- Job: the one plate that joins everything on a small guarded quadcopter. Datum: midway between the rotors; x forward, y left.
- Motors below at (±59.5, ±46.5), a guard hub between; four M2 screws on a 12 mm circle, turned 14° from x, mirrored side to side and front to rear.
- Guard pegs, 2 mm across and 1.1 high, enter from below at (±56.7, ±41.8).
- Rubber dampers at x 22 and 62, y ±23.5: 8 mm neck gripping 2 mm of plate, 12 x 1.5 mm flange below.
- Board: M2 at 18 mm from centre on both axes. Landing posts: M2 at 27 mm.
- Battery on top, from x -60 to 10, on a 1.5 mm pad centred at x -20; strap 15 x 1.4 mm. Screw heads are 1.3 mm high.
- Worst load: 100 N up on a guard's lip, 50 mm outside a motor's axis.
- Wires run under the arms. Outdoor use. No carbon laminate in stock.
- 2,000 a year.

The knock on the guard sizes this plate. I route it from 3.5 mm 7075-T6 sheet, then tumble and anodise it. Each arm is three solid bars. The two main ones, 4.1 and 4.9 mm wide, give 18.4 mm³. The 100 N has a lever of 68 mm at their outer ends and up to 88 mm at their inner ends. If the third bar carried nothing, that would make 370 and 480 MPa, under the typical yield of 503, but by only 5% at the inner ends. The sheet's guaranteed yield is only about 470, so as drawn the two bars alone could stay bent. The outer one must grow from 4.1 to 5.1 mm, into the three-cornered window beside it: that gives 20.4 mm³ and 430 MPa at the inner ends, for about 1 g on the whole plate.

Weight comes out where the stress is low: windows throughout, and pockets from below that leave 0.8 mm floors in spine and nose. Seats 1.5 mm deep sink the damper flanges and leave the 2 mm that their necks grip. Screw heads sit in 1.2 mm recesses, so they stand only 0.1 mm proud under the battery. Slots beside the spine pass the strap. The outer edges are broken by 0.3 mm to spare wires, strap and fingers.

The part in build123d (millimetres):

```python
"""Main plate."""

import math
from build123d import *

MOTOR_X, MOTOR_Y = 59.5, 46.5
PLATE_T = 3.5
POCKET_FLOOR = 0.8  # pockets in the underside lighten the plate
M2_CLEAR = 2.2
ROTORS = {"front right": (1, -1, 1, -13), "front left": (1, 1, -1, 7), "rear left": (-1, 1, 1, -55), "rear right": (-1, -1, -1, 4)}
MOTOR_PCD, MOTOR_TURN = 12, 14  # motor face: four M2 on a 12 mm circle, tightened to 0.1 N m: 11 MPa on the guard's glass-filled hub
RECESS_D, RECESS_DEPTH, CLOVER_D, CLOVER_HUB_D, SHAFT_HOLE_D = 4.6, 1.2, 5.2, 8, 4.4
POST_R = 27
BOARD_PITCH = 25.5  # the 25.5 mm pattern of whoop boards, set cornerwise
BOARD_HOLE_R = BOARD_PITCH / math.sqrt(2)
PAD_CORNERS = [(70, 50.5, 3.3), (63.3, 52.3, 3), (58.8, 57.6, 3.3), (49.5, 49.3, 12), (5, 28, 5)]
PLATE_EDGE = [(102.3, 0, 25), (104.3, 11.2, 3), (65, 32, 8), (67, 43, 10), *PAD_CORNERS, (0, 31.3, 3.5), *[(-x, y, r) for x, y, r in PAD_CORNERS[::-1]],
              (-66.5, 42, 20), (-58, 28, 25), (-52, 11.5, 3), (-57.8, 4.5, 8)]
SIDE_WINDOWS = [
    [(-49, 44.5, 1.5), (-15, 10.5, 3), (-4.3, 23.1, 2.5)],
    [(-51.5, 40, 2.5), (-57, 34, 3), (-49, 18, 1.5), (-29.5, 18, 1.5)],
    [(6, 23, 2), (16.5, 11, 2), (20, 14.5, 1.5), (14.3, 20, 5), (14.8, 27.7, 1.3)],
    [(49, 44.5, 1.5), (22.5, 31.8, 1.5), (30.5, 26, 1.5)],
    [(50.5, 39, 4), (57, 33.5, 3), (53.5, 23, 8), (56.5, 8, 2), (33, 8, 3), (27.5, 16, 2)],
]
NOSE_WINDOW = [(98.7, 5.5, 1.5), (93, 5.5, 2.5), (93, 11.6, 1.3), (71, 23.3, 1.3), (68.5, 17.5, 6), (60.5, 13, 3)]
NOSE_HOLE, NOSE_HOLE_D = (96.3, 9), 3
STRAP_X = -37
SIDE_SLOTS = [(STRAP_X + 0.5, 12.75, 20, 3.5), (0, 12.9, 18, 4.2)]  # x, y, length, width
SPINE_WINDOWS = [(-45.5, 7, 10), (-35.5, 9, 10), (-12.5, 4, 14), (0, 13, 12), (12.5, 4, 14), (44, 23, 11)]  # x, length, width
PLATE_POCKETS = [  # in spine and nose only: the motor arms are solid
    [(-56.7, -4, 2), (-52, -7, 1.5), (-52, 7, 1.5), (-56.7, 4, 2)],
    [(-48.5, 6, 1.8), (-29.5, 6, 1.8), (-29.5, 10, 1.8), (-48.5, 10, 1.8)],
    [(-27.5, 3.2, 2), (-17, 3.2, 1.5), (-17, 8, 2), (-22, 13, 2), (-27.5, 8, 2)],
    [(-8.5, 7, 1.3), (8.5, 7, 1.3), (8.5, 9.8, 1.3), (-8.5, 9.8, 1.3)],
    [(3.2, 16, 1.3), (9.5, 16, 1.3), (3.2, 24, 1.3)],
    [(16.5, 3.2, 1.5), (31, 3.2, 2.5), (31, 9, 2), (26.5, 15, 2), (23.5, 15, 2), (16.5, 8, 2)],
    [(79.5, 19.9, 1.3), (96.5, 11, 1.3), (97.8, 13.5, 1.3), (80.8, 22.4, 1.3)],
    [(99.2, 4.5, 1.3), (102, 4.5, 1.3), (102.8, 10.5, 1.3), (99.2, 12.5, 1.3)],
]
SLOT_R, EDGE_BREAK = 1.6, 0.3  # the broken edges spare wires, strap and fingers
PEG_AT = (5.5, MOTOR_TURN + 225)
PEG_HOLE_H = 1.3
DAMPER_X = (22, 62)
DAMPER_Y = 23.5
FLANGE_D = 12
FLANGE_T = 1.5
NECK_D = 8
SEAT_PLAY = 0.6
ON_BASE = (Align.CENTER, Align.CENTER, Align.MIN)


def polar(radius, angle):
    return radius * math.cos(math.radians(angle)), radius * math.sin(math.radians(angle))


def both_sides(half):
    """The corners of a whole outline from those of its left half."""
    return half + [(x, -y, r) for x, y, r in half[::-1] if y]


def rounded(corners, plane=Plane.XY):
    """A sketch from corners (x, y, radius)."""
    with BuildSketch(plane) as sketch:
        with BuildLine():
            FilletPolyline(*[c[:2] for c in corners], radius=[c[2] for c in corners], close=True)
        make_face()
    return sketch.sketch


def pocket_shape(pockets):
    """All pockets of a plate, from those on its left and those across its middle."""
    with BuildSketch() as shape:
        for corners in pockets:
            add(rounded(corners))
            if all(y > 0 for _, y, _ in corners):
                add(rounded([(x, -y, r) for x, y, r in corners]))
    return shape.sketch


def motor_screw_angle(sx, sy):
    return MOTOR_TURN * sx * sy


STATIONS = [(sx, sy) for sx, sy, _, _ in ROTORS.values()]
MOTOR_CENTRES = [(sx * MOTOR_X, sy * MOTOR_Y) for sx, sy in STATIONS]
MOTOR_SCREWS = [(sx * MOTOR_X + dx, sy * MOTOR_Y + dy) for sx, sy in STATIONS for dx, dy in (polar(MOTOR_PCD / 2, motor_screw_angle(sx, sy) + 90 * k) for k in range(4))]
PEGS = [(sx * (MOTOR_X + dx), sy * (MOTOR_Y + dy)) for sx, sy in STATIONS for dx, dy in [polar(*PEG_AT)]]
POSTS = [polar(POST_R, 90 * k) for k in range(4)]
BOARD_SCREWS = [polar(BOARD_HOLE_R, 90 * k) for k in range(4)]
DAMPERS = [(x, s * DAMPER_Y) for x in DAMPER_X for s in (1, -1)]
NOSE_HOLES = [(NOSE_HOLE[0], s * NOSE_HOLE[1]) for s in (1, -1)]


def main_plate_shape():
    with BuildSketch() as shape:
        add(rounded(both_sides(PLATE_EDGE)))
        add(rounded(both_sides(NOSE_WINDOW)), mode=Mode.SUBTRACT)
        for side in (1, -1):
            for window in SIDE_WINDOWS:
                add(rounded([(x, side * y, r) for x, y, r in window]), mode=Mode.SUBTRACT)
            for x, y, length, width in SIDE_SLOTS:
                with Locations((x, side * y)):
                    RectangleRounded(length, width, SLOT_R, mode=Mode.SUBTRACT)
        for x, length, width in SPINE_WINDOWS:
            with Locations((x, 0)):
                RectangleRounded(length, width, min(length, width) * 0.35, mode=Mode.SUBTRACT)
    return shape.sketch


def clover_shape():
    """The recesses that sink the heads of the motor screws."""
    with BuildSketch() as leaf:
        Circle(CLOVER_HUB_D / 2)
        with PolarLocations(MOTOR_PCD / 2, 4):
            Circle(CLOVER_D / 2)
        fillet([v for v in leaf.vertices() if abs(math.hypot(v.X, v.Y) - CLOVER_HUB_D / 2) < 0.01], 1)
    with BuildSketch() as shape:
        with Locations(*[Location((sx * MOTOR_X, sy * MOTOR_Y), motor_screw_angle(sx, sy)) for sx, sy in STATIONS]):
            add(leaf.sketch)
    return shape.sketch


with BuildPart() as plate:
    extrude(main_plate_shape(), PLATE_T, dir=(0, 0, 1))
    chamfer(plate.faces().filter_by(Plane.XY).edges(), EDGE_BREAK)
    extrude(pocket_shape(PLATE_POCKETS), PLATE_T - POCKET_FLOOR, dir=(0, 0, 1), mode=Mode.SUBTRACT)
    extrude(clover_shape().moved(Pos(Z=PLATE_T)), RECESS_DEPTH, dir=(0, 0, -1), mode=Mode.SUBTRACT)
    with Locations(Pos(Z=PLATE_T)):
        with Locations(*POSTS, *BOARD_SCREWS):
            CounterBoreHole(M2_CLEAR / 2, RECESS_D / 2, RECESS_DEPTH)
        with Locations(*MOTOR_SCREWS):
            Hole(M2_CLEAR / 2)
        with Locations(*NOSE_HOLES):
            Hole(NOSE_HOLE_D / 2)
        with Locations(*DAMPERS):
            CounterSinkHole(NECK_D / 2, NECK_D / 2 + EDGE_BREAK, counter_sink_angle=90)
        with Locations(*MOTOR_CENTRES):
            Hole(SHAFT_HOLE_D / 2)
    with Locations(*PEGS):
        Cylinder(M2_CLEAR / 2, PEG_HOLE_H, align=ON_BASE, mode=Mode.SUBTRACT)
    with Locations(*DAMPERS):
        Cylinder((FLANGE_D + SEAT_PLAY) / 2, FLANGE_T, align=ON_BASE, mode=Mode.SUBTRACT)  # seats of the dampers' flanges

result = plate.part
```
